- Closes the sawn end of an aluminium drawer handle, so that nobody catches a hand on it; 15,000 a year.
- Datum: end of the handle and its front face.
- The handle's section is 20 mm high and 8.1 mm deep. A steel lip inside it ends 0.3 mm short of the handle's end.
- A label channel runs along the handle from 1.2 to 3.0 mm behind the front face. It is 17.6 mm high inside and open to the front over 15 mm.
- In the channel's 2.4 mm back wall is a 5 mm hole, 6.5 mm from the end, at mid height.
- The cabinet's post stands 3.7 mm beyond the handle's end, and the drawer slides past it.
- It is pushed on by hand, without tools or glue, and must stay on. Oil and cleaner reach it.

At 15,000 a year a small injection mould is justified, and PP is tough enough to snap and stands oil. The cap is an end wall with a tongue.

The end wall is 1.5 mm thick, which leaves 2.2 mm to the post. It is 20 mm high and 8 mm deep, so it covers the cut ends of both the handle and the steel lip.

The tongue is 1.5 mm thick and reaches 10 mm into the label channel. On its back is a 4.4 mm peg, 0.8 mm high. The channel leaves 0.3 mm of play, so the tongue must bow by about 0.5 mm until the peg drops into the hole. The leading half of the peg is ramped at 25 degrees to push in easily; the other half is upright and holds.

The peg is cored against sink marks. All features open along one direction, front to back, with 1 degree of draft on the end wall, so a two-plate mould without slides is enough.

CAD program (FreeCAD, mm):

```python
"""Pull cap. Its tongue bows in the label channel until the ramped peg snaps in; its end wall covers the ends of pull and lip."""

from math import radians, tan
import FreeCAD as App
import Part
from FreeCAD import Vector

PULL_H = 20
PULL_WALL = 1.2
LABEL_SLOT = 1.8
CAP_L, CAP_END = 10, 1.5
PULL_PLAY = 0.3
CAP_D = 8
PEG_HOLE, PEG_CORE, PEG_INSET, PEG_H, PEG_RAMP = 5, 2.6, 6.5, 0.8, 25
TONGUE_Y = PULL_WALL + PULL_PLAY / 2

tongue = LABEL_SLOT - PULL_PLAY
peg_y = TONGUE_Y + tongue

ramp = Part.Face(Part.makePolygon([
    Vector(0, 0, 0),
    Vector(-PEG_HOLE / 2, 0, 0),
    Vector(-PEG_HOLE / 2, -PEG_HOLE / 2 * tan(radians(PEG_RAMP)), 0),
    Vector(0, 0, 0),
])).extrude(Vector(0, 0, PEG_HOLE))
ramp.translate(Vector(-PEG_INSET, peg_y + PEG_H, -PEG_HOLE / 2))

peg_base = Vector(-PEG_INSET, peg_y - PEG_H, 0)
peg = Part.makeCylinder(PEG_HOLE / 2 - PULL_PLAY, 2 * PEG_H, peg_base, Vector(0, 1, 0))
core = Part.makeCylinder(PEG_CORE / 2, 2 * PEG_H, peg_base, Vector(0, 1, 0))
peg = peg.cut(core).cut(ramp)  # cored against sink

# the end wall drafts both ways from the tongue's underside
lower = TONGUE_Y * tan(radians(1))
upper = (CAP_D - TONGUE_Y) * tan(radians(1))
end_lower = Part.makeWedge(
    lower, 0, -PULL_H / 2 + lower, -PULL_H / 2, 0,
    CAP_END - lower, TONGUE_Y, PULL_H / 2 - lower, PULL_H / 2, CAP_END,
)
end_upper = Part.makeWedge(
    0, TONGUE_Y, -PULL_H / 2, -PULL_H / 2 + upper, upper,
    CAP_END, CAP_D, PULL_H / 2, PULL_H / 2 - upper, CAP_END - upper,
)

tongue_w = PULL_H - 2 * PULL_WALL - PULL_PLAY
cap = Part.makeBox(CAP_L + CAP_END / 2, tongue, tongue_w, Vector(-CAP_L, TONGUE_Y, -tongue_w / 2))
tip_edges = [
    e for e in cap.Edges
    if e.BoundBox.XMax < -CAP_L + 0.1 and e.BoundBox.ZLength < 0.1
]
cap = cap.makeChamfer(0.6, tip_edges)
cap = cap.multiFuse([peg, end_lower, end_upper]).removeSplitter()

result = cap
Part.show(result)
```
